The levelling rod of a mower deck ends in a pinned joint at each side, and this is the piece between rod and pin.

- Datum: the pin's axis, with the rod's axis crossing it at a right angle.
- The pin is 9.88 mm across and held in a fork with a 21 mm gap.
- The rod is M10. Its end stands 25 mm from the pin, and it needs 15 mm of engagement. A lock nut on the rod bears against this part.
- Turning the part on the rod, with the pin out, sets the deck's level. There must be a few millimetres to spare inward.
- Push of up to 2.6 kN along the rod.
- Outdoors, among wet grass.
- 600 needed each year.

A round bar does everything here: it can turn inside the fork for levelling, half a turn at a time, and needs little machining. I turn it from C45 at 20 mm, which leaves 0.5 mm on each side in the 21 mm fork, and zinc plate it with thread and bore masked.

The end face stands 40 mm from the pin, so the rod engages by 15 mm. The M10 thread is full for 20 mm, which leaves 5 mm for adjustment inward. Its drilled bottom stops about 9 mm short of the cross hole.

That hole is 10 mm, 0.12 over the pin, because slack here would show as a deck that rocks. The push bears on the hole's wall, which is 20 mm long, so 2.6 kN makes only 13 MPa there. Even as a pull it would make only 21 MPa in the 123 mm² or so that the bar keeps beside the hole. The fork's gap sets the diameter, not the load.

The part in build123d (millimetres):

```python
"""Tie eye."""

from math import radians, tan
from build123d import *

PITCH = {3: 0.5, 5: 0.8, 6: 1, 8: 1.25, 10: 1.5}
TIE_EYE_D = 20
TIE_EYE_L = 40
TIE_THREAD = 20
PIN_D = 10
X = Vector(1, 0, 0)
Z = Vector(0, 0, 1)
DOWN = (Align.CENTER, Align.CENTER, Align.MAX)


def at(point, way, x_dir=None):
    """A place whose z points along way."""
    return Plane(origin=point, x_dir=x_dir, z_dir=way).location


def holes(d, places, depth=8):
    """Cutters for holes at each place, which run by depth to either side of it."""
    return [place * Solid.make_cylinder(d / 2, 2 * depth, Plane.XY.offset(-depth)) for place in places]


def half_section(points):
    """A turned piece's section from (radius, z) points."""
    return Face(Wire.make_polygon([(r, 0, z) for r, z in points]))


def tap_drill(d, thread):
    """Diameter and full depth of the hole under a blind thread."""
    return round(d - PITCH[d] + 0.01, 1), thread + 3 * PITCH[d]


def blind_thread(d, thread):
    """Cutter for a blind tapped hole that runs down from z = 0."""
    core, deep = tap_drill(d, thread)
    points = [(0, 0), (d / 2, 0), (d / 2, -thread), (core / 2, -thread), (core / 2, -deep), (0, -deep - core / 2 / tan(radians(70)))]
    return Solid.revolve(half_section(points), 360, Axis.Z)


with BuildPart() as eye:
    with Locations((0, 0, TIE_EYE_L)):
        Cylinder(TIE_EYE_D / 2, TIE_EYE_L + TIE_EYE_D / 2, align=DOWN)
    chamfer(eye.edges().filter_by(GeomType.CIRCLE), 1)
    add([Pos(Z * TIE_EYE_L) * blind_thread(10, TIE_THREAD), *holes(PIN_D, [at((0, 0, 0), X)], TIE_EYE_D)], mode=Mode.SUBTRACT)

result = eye.part
```
